The gripper of a bag palletizer hangs from a wrist flange with the hole pattern of ISO 9409-1-80-6-M8: a projecting 50 mm pilot 5 mm long, six M8 threads on an 80 mm circle and an 8 mm pin hole on the same circle at 30°. From the flange's centre, the part in between must carry two 40 mm square bars below it at x ±120 mm, bolted with M8 at y ±45; two cylinder lugs welded underneath at 70, 45 and −70, −45; an air valve on M4 at ±28, 80; and a signal distributor on M4 at ±56, −84. Air hose and lead come down through the flange's middle. Gripper and bag weigh 85 kg and are raised at 2.5 m/s²; each cylinder loads its lug with up to 1,570 N, at a pin 68 mm below the plate; the clocking pin has a 10 x 2 mm collar and may not fall out.

A flat plate joins all of these, so I laser-cut 280 x 200 mm from 10 mm S235, to which the cylinder lugs can be welded. The 280 mm equals the outer width across the two bars.

Gripper and bag pull with 85 x 12.3 = 1,046 N, half on each bar. About 80 mm from the flange's bolt circle that is 42 Nm on a 200 x 10 mm section less one bolt hole, some 13 MPa, and the bars sink by about 0.03 mm. A cylinder's 1,570 N, 68 mm below the plate, bends it with more: 107 Nm. Even if a strip 60 mm wide, from the bolt circle to the bar, took that alone, it would bear 107 MPa, and S235 yields at 235 MPa. So 10 mm is strong and stiff enough without ribs.

The 50 mm bore fits the pilot and centres the gripper; hose and lead pass through it as well. A second round pin would fight the pilot over any error in their distance, so the pin is a diamond one that only sets the angle. It is pressed into a reamed hole, 0.02 mm under 8 mm. Its collar lies in a counterbore 11 mm wide and 2.2 mm deep, where the flange above traps it.

The model, in CadQuery:

```python
"""Mount plate."""

import math
import cadquery as cq

SIDES = (-1, 1)


def polar(radius, angle):
    return radius * math.cos(math.radians(angle)), radius * math.sin(math.radians(angle))


def circle_of(diameter, count, start=0, at=(0, 0)):
    return [(at[0] + x, at[1] + y) for x, y in (polar(diameter / 2, start + 360 * k / count) for k in range(count))]


def corners(x, y, at=(0, 0)):
    return [(at[0] + i * x, at[1] + j * y) for i in SIDES for j in SIDES]


def row(pitch, count):
    return [(k - (count - 1) / 2) * pitch for k in range(count)]


CLEAR = {3: 3.4, 4: 4.5, 5: 5.5, 6: 6.6, 8: 9, 10: 11, 12: 13.5, 20: 22}
SINK_D = 11
LEAD_IN = 0.5
DOWEL_PRESS = 0.02
TOOL_PILOT = 50
TOOL_CIRCLE = 80
TOOL_DOWEL_ANGLE = 30
TOOL_BOLTS, TOOL_DOWEL = circle_of(TOOL_CIRCLE, 6), polar(TOOL_CIRCLE / 2, TOOL_DOWEL_ANGLE)
DIAMOND_SINK = 2.2
MOUNT = (280, 200)
MOUNT_T = 10
SPAR_X = 120
MOUNT_BOLTS = corners(SPAR_X, 45)
VALVE_Y = 80
VALVE_SCREWS = (-28, 28)
DISTRIBUTOR_Y = -84
DISTRIBUTOR_SCREWS = row(112, 2)

VALVE_HOLES = [(x, VALVE_Y) for x in VALVE_SCREWS]
DISTRIBUTOR_HOLES = [(x, DISTRIBUTOR_Y) for x in DISTRIBUTOR_SCREWS]
DOWEL_D = 8 - DOWEL_PRESS

plate = (
    cq.Workplane("XY")
    .box(*MOUNT, MOUNT_T, centered=(True, True, False))
    .edges("|Z")
    .fillet(12)
    .faces(">Z")
    .workplane(origin=(0, 0, 0))
    .pushPoints([(0, 0)])
    .cskHole(TOOL_PILOT, TOOL_PILOT + 2 * LEAD_IN, 90)
    .pushPoints(TOOL_BOLTS + MOUNT_BOLTS)
    .hole(CLEAR[8])
    .pushPoints(VALVE_HOLES + DISTRIBUTOR_HOLES)
    .hole(4)
    .pushPoints([TOOL_DOWEL])
    .hole(SINK_D, DIAMOND_SINK)
)

# The dowel hole starts at the floor of its sink
plate = (
    plate.faces("|Z")
    .faces(">Z[-2]")
    .workplane(origin=(0, 0, 0))
    .pushPoints([TOOL_DOWEL])
    .cskHole(DOWEL_D, DOWEL_D + 2 * LEAD_IN, 90)
)

result = plate
```
